Two gears of a servo share one axis, and this bearing supports both: a hardened journal of 2.985 mm turns in it at up to 425 rpm and presses sideways with about 500 N at stall, while a small gear turning at up to 5,600 rpm on the same journal rests on its upper end. Measured from the deck's top face, the seat is a 4.5 mm H7 bore open from above, the journal reaches down to −1.8 mm, a motor's face lies at −2.0, and the small gear must run at +0.3 to clear the deck. Grease is put in once, at assembly; 3,000 a year.

At 500 N the short journal bears about 95 MPa, slow and greased, which suits phosphor bronze. A ball bearing would not fit a 4.5 mm seat round a 3 mm shaft under this load.

The bush reaches from −1.9 to +0.3, 2.2 mm in all, so it supports the journal right to its lower end and stops 0.1 mm short of the motor. Its outside is 4.525 mm, a press fit, and the bore is 3.0 mm once it is pressed in and burnished, which leaves 0.015 mm of play.

A flange 5.2 mm across and 0.3 thick rests on the deck. It sets the depth when pressing and holds the small gear at its height, so no loose washer is needed. Bore, seat and flange are turned in one chucking, which keeps them true to each other. The bore's edges have 0.15 mm chamfers.

The model, in FreeCAD:

```python
"""Deck bush, flange up. z = 0 is its lower end, 1.9 mm below the deck's top face."""

import FreeCAD as App
import Part
from FreeCAD import Vector

GEAR_GAP = 0.3
CENTRE_BORE = 3
CENTRE_BUSH_D = 4.5
DECK_BUSH_L, DECK_BUSH_FLANGE = 2.2, 5.2
PRESS = 0.025
GEAR_EDGE = 0.15

seat_d = CENTRE_BUSH_D
bore = CENTRE_BORE
length = DECK_BUSH_L
mouth = GEAR_EDGE
flange_d = DECK_BUSH_FLANGE

# Seat, with its lower edge chamfered
part = Part.makeCylinder((seat_d + PRESS) / 2, length - GEAR_GAP)
lower_edge = [e for e in part.Edges
              if isinstance(e.Curve, Part.Circle) and abs(e.CenterOfMass.z) < 1e-6]
part = part.makeChamfer(GEAR_EDGE, lower_edge)

# Flange
flange = Part.makeCylinder(flange_d / 2, GEAR_GAP, Vector(0, 0, length - GEAR_GAP))
part = part.fuse(flange).removeSplitter()

# Bore, chamfered at both mouths
part = part.cut(Part.makeCylinder(bore / 2, length + 2, Vector(0, 0, -1)))
bore_edges = [e for e in part.Edges
              if isinstance(e.Curve, Part.Circle) and abs(e.Curve.Radius - bore / 2) < 1e-6]
part = part.makeChamfer(mouth, bore_edges)

result = part
Part.show(result)
```
